Under the hub of a quadcopter hangs a 227 g battery, 137 × 45 × 22 mm, and this part is what it is strapped to. With x along the battery and the origin at the craft's centre, the part hangs from two spacers that reach from 47 to 71 mm on either side, 58 mm wide, and is located by 6 mm dowels at x ±56, y ±18 mm. Two straps, 20 mm wide, go round it and the battery at x ±30 mm. Four M3 screws with 9 mm washers must pass up through it at x ±15.6, y ±15.6 mm. Nuts with 10 mm flanges hang at x ±40, y ±40 mm, beside it. A hard landing makes the battery pull down with about 31 N. One a year is needed.

The straps pull down 17 mm inside the spacers' edges, so 31 N shared by two gives 15.5 × 17 = 264 N mm in the middle. The weakest section runs through two of the screw passages, where 58 − 20 = 38 mm of width remains. At 4 mm thick its modulus is 38 × 4²/6 = 101 mm³, and the stress 2.6 MPa, which is little for birch plywood.

The deck is a routed rectangle of 142 × 58 mm. It is glued to the spacers and finishes flush with their ends and sides, it is wider than the battery, and it passes the nut flanges with 6 mm to spare. The corners have a 2 mm radius.

The screw passages are 10 mm, so a screw goes through with its washer on. The dowel holes are 6.1 mm, with a 0.3 mm lead-in on the glued face, where the dowels enter.

The model, in CadQuery:

```python
"""Battery deck."""

from math import cos, radians, sin
import cadquery as cq

ARM_ANGLES = (45, 135, 225, 315)
INNER_BOLT_R = 22
CHAMFER = 0.3
PLY = 4
DECK_L, DECK_W, DECK_CORNER = 142, 58, 2
DECK_ACCESS = 10  # passes an inner hub bolt with its washers
DOWEL_HOLE = 6.1
DOWEL_X = 56
DOWEL_Y = 18


def polar(r, angle):
    return r * cos(radians(angle)), r * sin(radians(angle))


INNER_BOLTS = [polar(INNER_BOLT_R, a) for a in ARM_ANGLES]
DOWELS = [(u * DOWEL_X, v * DOWEL_Y) for u in (1, -1) for v in (1, -1)]

result = (
    cq.Workplane("XY")
    .box(DECK_L, DECK_W, PLY, centered=(True, True, False))
    .edges("|Z")
    .fillet(DECK_CORNER)
    .faces(">Z")
    .workplane(origin=(0, 0, PLY))
    .pushPoints(INNER_BOLTS)
    .hole(DECK_ACCESS)
    .faces(">Z")
    .workplane(origin=(0, 0, PLY))
    .pushPoints(DOWELS)
    .cskHole(DOWEL_HOLE, DOWEL_HOLE + 2 * CHAMFER, 90)
)
```
